- Covers the free end of a planer's cutter drum. When a rebate is cut, the wood's shoulder pushes it aside, and a spring returns it.
- Datum: the axis of its pivot pin, 28 mm below the sole plane and 23.5 mm ahead of the drum's axis; depth is measured outward from the housing's wall.
- Pin: 6 mm, tapering slightly outward, 16 mm long between the wall and a cover.
- Cutting circle: 53.3 mm, its top in the sole plane. The drum's bearing boss, 25 mm across, stands 7 mm out of the wall.
- A fixed 5 mm peg stands 44 mm from the pivot, 10 degrees below the line to the rear. It must stop the swing both ways, 28 degrees apart.
- Swung aside, the guard lies at least 12 mm below the sole plane.
- A spring round the pin, 10 mm inside, pushes at a point 8 mm behind and 13 mm above the pivot, with up to 35 N mm.
- Flying chips; 30,000 a year.

Chips and the wood's shoulder strike this guard, and it must be light enough for a weak spring. I mould it in PA6-GF30, as a 2 mm plate that lies 11 to 13 mm out from the wall, clear of the bearing boss. A 1.8 mm rim runs inward from it at the front and rear ends, and is left open between them, where the boss stands.

The hub is 9.7 mm across, so it fits inside the spring, and 15.6 mm long, which leaves 0.2 mm at each end of the pin. Its bore starts at 6.25 mm and tapers with the pin.

A curved slot, 5.6 mm wide and 44 mm from the pivot, runs over the 5 mm peg. Its two ends give both stops, so no other stop is needed. A 3 mm peg on the plate's inner side takes the spring's leg. The upper edge is well rounded, so the wood's shoulder slides onto it.

CAD program (CadQuery, mm):

```python
"""Rebate guard, drawn in the planer's place: x runs outward from the planer's middle, with the housing's wall at 58.5; y runs to the rear from the drum's axis; z is 0 in the sole plane and negative below it. The pivot pin's axis is at y -23.5, z -28."""

import math
import cadquery as cq

WALL = 2.5
DRAFT = 0.6
BODY_X = 58.5
COVER_X = 77
REBATE_PIVOT = (-23.5, -28)
REBATE_SWING = 28
REBATE_X = 71.5
REBATE_STOP_R = 44
REBATE_STOP_ANGLE = -10
REBATE_SPRING = (0.8, 11, 1925, -1.8, 16, 17)
REBATE_LEG = 245


def side(x):
    """The side view at x."""
    return cq.Workplane("YZ", origin=(x, 0, 0))


def polar(r, angle, about=(0, 0)):
    return (about[0] + r * math.cos(math.radians(angle)), about[1] + r * math.sin(math.radians(angle)))


def leg_place(spring, start, end, along, peg=0, about=(0, 0)):
    """A place along the first (end 0) or last (end 1) leg of a torsion spring; with a peg's diameter, the peg that this leg presses on."""
    wire, mean, angle, pitch = spring[:4]
    hand = math.copysign(1, pitch)
    at = start + end * hand * angle
    return polar(along, at + hand * (180 * end - 90), polar(mean / 2 + bool(peg) * (wire + peg) / 2, at, about))


def rebate_outline():
    corners = [(-37, -27, 8), (-6, -2, 14), (22, -2, 16), (34, -12, 8), (34, -30, 10), (22, -42, 8), (-29, -36, 8)]
    points = [(u, v) for u, v, r in corners]
    sketch = cq.Sketch().polygon(points + points[:1])
    for u, v, r in corners:
        sketch = sketch.vertices(cq.selectors.NearestToPointSelector((u, v, 0))).fillet(r).reset()
    return sketch


plate = REBATE_X - 2
rim_length = plate - (BODY_X + 2)

# rim, open over the bearing boss
inside = rebate_outline().wires().offset(-1.8, mode="i").reset()
rim = (
    side(plate).placeSketch(rebate_outline()).extrude(-rim_length, taper=DRAFT)
    .cut(side(plate).placeSketch(inside).extrude(-rim_length - 1, taper=-DRAFT))
    .cut(side(plate).center(-3.5, -25).rect(43, 50).extrude(-rim_length - 1, taper=-DRAFT))
)

boss = side(plate).center(*REBATE_PIVOT).circle(9.7 / 2).extrude(BODY_X + 0.2 - plate, taper=DRAFT)
cover_boss = side(REBATE_X).center(*REBATE_PIVOT).circle(9.7 / 2).extrude(COVER_X - WALL - 0.2 - REBATE_X)
peg = side(plate).center(*leg_place(REBATE_SPRING, REBATE_LEG, 1, 14, 3, REBATE_PIVOT)).circle(3 / 2).extrude(-3)
bore = side(BODY_X).center(*REBATE_PIVOT).circle(6.25 / 2).extrude(20, taper=DRAFT)

slot_r = 5.6 / 2
slot_start = REBATE_STOP_ANGLE + 0.5
slot_end = REBATE_STOP_ANGLE + REBATE_SWING - 0.5
slot_middle = (slot_start + slot_end) / 2
inner_r = REBATE_STOP_R - slot_r
outer_r = REBATE_STOP_R + slot_r
slot = (
    side(plate)
    .moveTo(*polar(outer_r, slot_start, REBATE_PIVOT))
    .threePointArc(polar(outer_r, slot_middle, REBATE_PIVOT), polar(outer_r, slot_end, REBATE_PIVOT))
    .threePointArc(
        polar(slot_r, slot_end + 90, polar(REBATE_STOP_R, slot_end, REBATE_PIVOT)),
        polar(inner_r, slot_end, REBATE_PIVOT),
    )
    .threePointArc(polar(inner_r, slot_middle, REBATE_PIVOT), polar(inner_r, slot_start, REBATE_PIVOT))
    .threePointArc(
        polar(slot_r, slot_start - 90, polar(REBATE_STOP_R, slot_start, REBATE_PIVOT)),
        polar(outer_r, slot_start, REBATE_PIVOT),
    )
    .close()
    .extrude(2)
)

guard = (
    side(REBATE_X).placeSketch(rebate_outline()).extrude(-2)
    .union(rim)
    .union(boss)
    .union(cover_boss)
    .union(peg)
    .cut(bore)
    .cut(slot)
)

result = guard
```
